A controller board lies parts down above two soft lithium cells. This piece carries the board and keeps its parts off the cells.

Datum: the inner edge of the cells' top face, x along the cells, heights from that face.

- The cells are 26 mm long and 18 mm wide. They need 0.5 mm of free height to swell.
- A cradle's two cheeks, 0.8 mm thick and 20.2 mm over their outsides, end level with the cells' top. They run from x −0.8 to 14.4. From 7.6 mm on, a 0.2 mm tape crosses them and the cells. Another, as thick, lies on the cells alone from x 0.3 to 7.1.
- A foam pad 0.5 mm thick and 16 mm wide lies on the cells from x 15 to 26.
- The board is 33 × 20 × 0.8 mm, centred at x 14.2, with parts up to 2 mm high. It has 1.5 mm holes at x 3.2 and x 23.7, 8.4 mm off the middle on opposite sides: looking along x with the cells below, the first is on the right and the second on the left. Its long edges are free for supports there.
- The board's underside may be 5 mm up at most.
- A finger presses on the board with 20 N.
- Five a year.

The cells must never feel a component or an edge. A closed floor 0.8 mm thick lies 1 mm above them and runs on to x 27.2, past the pouch, so no edge meets it.

A floor only 0.5 mm up would be too low for the cells to swell by 0.5 mm. The tapes would leave 0.3 mm, and the 0.5 mm foam pad would fill the gap and cannot be squeezed to nothing. At 1 mm the tapes leave 0.8 mm. The floor needs a thicker pad to rest on, so the pad's designer is asked for soft foam 1 mm thick in place of the 0.5 mm, which gives 0.5 mm when squeezed to half.

Rails along both sides stand on the cradle's cheeks and stiffen the floor. Their undersides step up by 0.2 mm where the tape crosses. Beyond the cheeks the tray rests on the foam: even the finger's whole 20 N over 11 × 16 mm is only about 0.11 MPa. At the inner end, skirts 2.5 mm deep reach down outside the cheeks with 0.1 mm for glue, and keep the tray from shifting sideways.

Four posts, 3 mm square, hold the board 4.5 mm up. The floor's top is at 1.8 mm, so 2 mm parts keep 0.7 mm of air. Pegs of 1.2 mm on two opposite posts locate the board in its holes.

It is resin, printed on one end, so that no support marks the floor's underside or the tops of the posts.

CAD program (build123d, mm):

```python
"""Board tray. About the inner edge of the pack's top. Its floor runs on past the pouch, so that no edge of it meets a cell."""

from build123d import *

GLUE = 0.1  # room for glue between each skirt and its cheek
LEAD_IN = 0.3
TAPE_T = 0.2
SHELF_TAPE_AT = 7.6
SHELF_W = 20.2
SHELF_T = 0.8
BOARD_T = 0.8
BOARD_AT = 14.2
BOARD_LIFT = 4.5  # above the cells
TRAY_L, TRAY_T, TRAY_RAIL, TRAY_SKIRT = 28, 0.8, 2.5, 2.5  # a tray on the shelf's cheeks carries the board and shields the cells from its parts
CELL_PAD = (11, 16, 1)  # soft foam under the tray's free end; its thickness sets the floor's height above the cells, and half of it is their room to swell
POST, POST_XS = 3, (-11, 9.5)
BOARD_PEG = 1.2
BOARD_PEG_Y = 8.4
BOARD_PEGS = [(x, side * BOARD_PEG_Y) for x, side in zip(POST_XS, (-1, 1))]
UP = (Align.CENTER, Align.CENTER, Align.MIN)

start, step, floor, inside = -SHELF_T, SHELF_TAPE_AT - TAPE_T, CELL_PAD[2], SHELF_W - 2 * SHELF_T
along_pack = (Align.MIN, Align.CENTER, Align.MIN)
with BuildPart() as tray:
    with BuildSketch(Plane.XZ):  # the rails stand on the shelf's cheeks, and on the band that crosses them
        Polygon((start, 0), (step, 0), (step, TAPE_T), (TRAY_L + start, TAPE_T), (TRAY_L + start, TRAY_RAIL), (start, TRAY_RAIL), align=None)
    extrude(amount=SHELF_W / 2, both=True)
    with Locations((start, 0, 0)):
        Box(TRAY_L, inside, floor, align=along_pack, mode=Mode.SUBTRACT)
    with Locations((start, 0, floor + TRAY_T)):
        Box(TRAY_L, inside, TRAY_RAIL, align=along_pack, mode=Mode.SUBTRACT)
    with BuildSketch(Plane.YZ.offset(start)):  # skirts are glued outside the cheeks
        y = SHELF_W / 2
        Polygon((y, 0), (y + GLUE, 0), (y + GLUE, LEAD_IN - TRAY_SKIRT), (y + GLUE + LEAD_IN, -TRAY_SKIRT), (y + GLUE + TRAY_T, -TRAY_SKIRT),
                (y + GLUE + TRAY_T, TRAY_T), (y, TRAY_RAIL), align=None)
        mirror(about=Plane.YZ)
    extrude(amount=step - start)
    with Locations(*[(BOARD_AT + x, side * (SHELF_W - POST) / 2, floor) for x in POST_XS for side in (-1, 1)]):
        Box(POST, POST, BOARD_LIFT - floor, align=UP)
    with Locations(*[(BOARD_AT + x, y, BOARD_LIFT) for x, y in BOARD_PEGS]):
        Cylinder(BOARD_PEG / 2, BOARD_T, align=UP)
    chamfer(tray.edges().group_by(Axis.Z)[-1], 0.2)

result = tray.part
```
